Between an LED and its lens in a stage light, this part keeps the two in line and pushes the lens forward against a fixed plate. All heights are from the circuit board's face. The LED's body is 8.4 mm in diameter and 2.6 mm high; its live leads lie across the board in a strip 7 mm wide, 14.6 mm long and 0.3 mm high. The lens has a 32 mm spigot from 10.2 to 13.5 mm, then a 35 mm flange whose front must bear on the plate at 15 mm. Behind the spigot it narrows to 22.2 mm diameter at 3.6 mm height. About 1 N of push is wanted, over a few tenths of a millimetre of tolerance, with the board at up to 80 °C. Neighbouring lenses are 36 mm apart, and 360,000 holders are needed a year.

A separate spring under every lens would mean thousands of tiny parts, so the holder carries its own. It is a moulded polycarbonate cup with a 1.2 mm wall, 34.6 mm across, which leaves 1.4 mm to its neighbour.

A hole of 8.7 mm in the floor finds the LED's body, and the rim guides the spigot with 0.1 mm of play all round. The floor stands 0.7 mm off the board, clear of the leads.

Two curved fingers are cut free in the floor. Each is about 13 mm long from foot to root and 2.5 mm wide, and its foot stands on the board clear of the leads. Nothing on the round cup sets its turn, and the corners of the strip of leads reach 8.1 mm from the middle; feet on a radius of 8 mm could land on them. So the feet stand on a radius of 9.5 mm, where they clear the leads by 0.4 mm however the cup is turned, even with the hole's play taken up. The feet are 0.45 mm too long, so closing the plate bends them. Taken as a straight beam, one finger gives 1.15 N/mm × 0.45 mm = 0.52 N, and the pair the 1.0 N wanted; feet 0.35 mm too long would give only 0.8 N. Polycarbonate will creep when warm, so some of that push will fade; the lens weighs little and needs only a part of it.

CAD program (FreeCAD, mm):

```python
"""Lens holder."""

import FreeCAD as App
import Part
from FreeCAD import Vector
import math

POST_H = 15
LENS_FLANGE_T = 1.5
LENS_SPIGOT_D = 32
HOLDER_WALL, HOLDER_BASE_R, HOLDER_KNEE, HOLDER_LIFT = 1.2, 13, (17.1, 7.5), 0.7  # the floor stands clear of the LED's leads
FINGER_R, FINGER_ARC, FINGER_W, FINGER_GAP, FINGER_PRELOAD = 9.5, 67, 2.5, 1, 0.45  # the feet clear the LED's leads at any turn
LED_D = 8.4
HOLDER_RIM_R = LENS_SPIGOT_D / 2 + 0.1 + HOLDER_WALL


def holder_form(inset):
    top, floor = POST_H - LENS_FLANGE_T, HOLDER_LIFT + inset
    knee_r, knee_z = HOLDER_KNEE[0] - inset, HOLDER_KNEE[1]
    lower = Part.makeCone(HOLDER_BASE_R - inset * 0.7, knee_r, knee_z - floor, Vector(0, 0, floor))
    upper = Part.makeCone(knee_r, HOLDER_RIM_R - inset, top - knee_z, Vector(0, 0, knee_z))
    form = lower.fuse(upper)
    if not inset:
        for x in (-FINGER_R, FINGER_R):
            foot = Part.makeCone(0.7, 1, HOLDER_LIFT + FINGER_PRELOAD, Vector(x, 0, -FINGER_PRELOAD))
            form = form.fuse(foot)  # the fingers' feet, drawn free
    return form


def arc_slot(arc, width):
    inner, outer = FINGER_R - width / 2, FINGER_R + width / 2

    def polar(r, angle):
        return Vector(r * math.cos(math.radians(angle)), r * math.sin(math.radians(angle)), HOLDER_LIFT)

    start_cap = Vector(FINGER_R, -width / 2, HOLDER_LIFT)
    along = Vector(-math.sin(math.radians(arc)), math.cos(math.radians(arc)), 0)
    end_cap = polar(FINGER_R, arc) + along * (width / 2)
    arcs = [
        Part.Arc(polar(outer, 0), polar(outer, arc / 2), polar(outer, arc)),
        Part.Arc(polar(outer, arc), end_cap, polar(inner, arc)),
        Part.Arc(polar(inner, arc), polar(inner, arc / 2), polar(inner, 0)),
        Part.Arc(polar(inner, 0), start_cap, polar(outer, 0)),
    ]
    wire = Part.Wire([a.toShape() for a in arcs])
    return Part.Face(wire).extrude(Vector(0, 0, HOLDER_WALL))


def holder_room():
    """The floor's hole finds the LED; two slots each free a spring finger, which presses the lens against the face plate."""
    led_hole = Part.makeCylinder(LED_D / 2 + 0.15, HOLDER_WALL, Vector(0, 0, HOLDER_LIFT))
    slot = arc_slot(FINGER_ARC, FINGER_W + 2 * FINGER_GAP).cut(arc_slot(FINGER_ARC + 20, FINGER_W))
    room = holder_form(HOLDER_WALL).fuse(led_hole)
    for tip in (0, 180):
        room = room.fuse(slot.rotated(Vector(0, 0, 0), Vector(0, 0, 1), tip))
    return room


holder = holder_form(0).cut(holder_room()).removeSplitter()

result = holder
Part.show(result)
```
